Each hand of a toy drummer holds a stick made of a close-wound spring, 2.6 mm across in 0.4 mm wire, which must stand square on the inner face of a steel arm plate 0.3 mm thick. This part joins the two. The stick's end lies 16.8 mm from the plate, strikes a drum about once a second, and may be pushed sideways by a finger with 5 N; 100,000 joints are needed a year.

A sideways push of 5 N at 16.8 mm tries to lever the stud out of a plate that is far too thin to hold it by its hole. A flange, 3 mm across and 0.6 mm thick, gives it a footing. Tilting about the flange's edge, the tail behind the plate pulls with 5 × 16.8 / 1.5 = 56 N, which is 71 MPa in its 1 mm section. The root of the spigot that holds the stick sees 5 × 16.2 / 0.65 = 125 MPa.

That tail goes through the plate and is riveted to a head of 1.6 mm. On the other side a spigot of 1.88 mm, 2.5 mm long, fills the coil's 1.8 mm bore. It is knurled, and the stick is twisted onto it until it meets the flange.

With a stepped round shape and 100,000 a year, cold heading from wire wastes almost nothing, and its soft steel rivets well. Zinc plating follows.

The part in CadQuery (millimetres):

```python
"""Stick stud."""

import cadquery as cq

GRIP = 0.04  # interference of a knurled seat
LEAD = 0.15
ARM_T = 0.3
STICK_D = 2.6
STICK_WIRE = 0.4
STUD_FLANGE_D, STUD_FLANGE_H, STUD_L = 3, 0.6, 2.5
RIVET_D = 1
RIVET_HEAD = 1.6
RIVET_HEAD_H = 0.3

spigot = STICK_D - 2 * STICK_WIRE + 2 * GRIP

result = (
    cq.Workplane("XY", origin=(0, 0, -ARM_T - RIVET_HEAD_H))
    .circle(RIVET_HEAD * RIVET_D / 2)
    .extrude(RIVET_HEAD_H)
    .faces(">Z")
    .workplane()
    .circle(RIVET_D / 2)
    .extrude(ARM_T)
    .faces(">Z")
    .workplane()
    .circle(STUD_FLANGE_D / 2)
    .extrude(STUD_FLANGE_H)
    .faces(">Z")
    .workplane()
    .circle(spigot / 2)
    .extrude(STUD_L)
    .faces("<Z or >Z")
    .edges()
    .chamfer(LEAD)
)
```
